The electronics tower of a wafer prealigner is open on the side away from its connectors. This part closes that side and comes off for service.

Positions are from the middle of the lower edge of the opening in the cover.
- The opening is 84 mm wide and 122.5 high, with R4 corners at its rear. The cover is open at the front, where a fixed wall bounds the opening, and slides off to the rear.
- Behind it stands a flat frame of anodised aluminium, its face 3 mm inside the cover's outer face. The frame reaches 41.5 to the rear and 122 up, where its corner is R5.5.
- Cover the frame's window, which runs from 3 to 115.5 up, 32 to the front and 38 to the rear.
- The frame has M3 threads, 12 deep, 35 to each side at heights of 17.5 and 115.5.
- Nothing may stand out past the cover.
- The part must be earthed through its fastening.
- It carries only its own weight, in clean air at 5 to 40 °C.
- 300 a year.

The part has to fill a shallow opening flush, cover the frame's window and be earthed. A flat plate does that. It is milled from aluminium 6061-T6 and anodised, and it needs no tooling of its own at 300 a year.

- **Thickness.** 3 mm brings its face level with the cover.
- **Outline.** 81 x 119.5 leaves a gap of 1.5 on all four sides, so the cover can be slid off without rubbing on it. At the bottom it still overlaps the frame by 1.5 below the window.
- **Corners.** They are cut off by 3 and rounded. A square corner would overhang the frame's R5.5 corner.
- **Screws.** Four M3 countersunk screws (ISO 7046) sit in 90 degree seats 6.5 across. A head may measure 6.3 across its sharp cone: in a seat of 6 it would stand out by 0.15, and here it lies 0.1 under the face. The seats are 1.55 deep and leave 1.45 of straight hole under them.
- **Earth.** Anodising insulates, so the seats are kept bare and the screws connect the plate to the frame. The frame is anodised too: its four threads must also be bare, or the plate is not surely earthed.

The part in OpenSCAD (millimetres):

```openscad
// Blank panel. Origin: the middle of the panel's own lower edge, 1.5 above the opening's, on the outer face; z points out.

$fn = 96;

clear_d = 3.4;  // M3
panel_w = 81;
panel_h = 119.5;
panel_t = 3;
panel_corner = 3;
panel_r = 3;
panel_screws = [for (x = [-35, 35], y = [16, 114]) [x, y]];
panel_csk_d = 6.5;  // sinks a head of up to 6.3 across its sharp cone
eps = 0.01;

module bored(d, depth) {
    translate([0, 0, -depth - eps])
        cylinder(d = d, h = depth + 2 * eps);
}

module countersunk(d, through, rim_d) {
    sink = (rim_d - d) / 2;
    bored(d, through);
    // 90 degree countersink, carried on past the face
    translate([0, 0, -sink])
        cylinder(r1 = d / 2, r2 = rim_d / 2 + eps, h = sink + eps);
}

module outline() {
    x = panel_w / 2;
    c = panel_corner;
    offset(r = panel_r)
        offset(delta = -panel_r)
            polygon([
                [-x + c, 0], [x - c, 0],
                [x, c], [x, panel_h - c],
                [x - c, panel_h], [-x + c, panel_h],
                [-x, panel_h - c], [-x, c]
            ]);
}

module panel() {
    difference() {
        translate([0, 0, -panel_t])
            linear_extrude(panel_t)
                outline();
        for (p = panel_screws)
            translate(p)
                countersunk(clear_d, panel_t, panel_csk_d);
    }
}

panel();
```
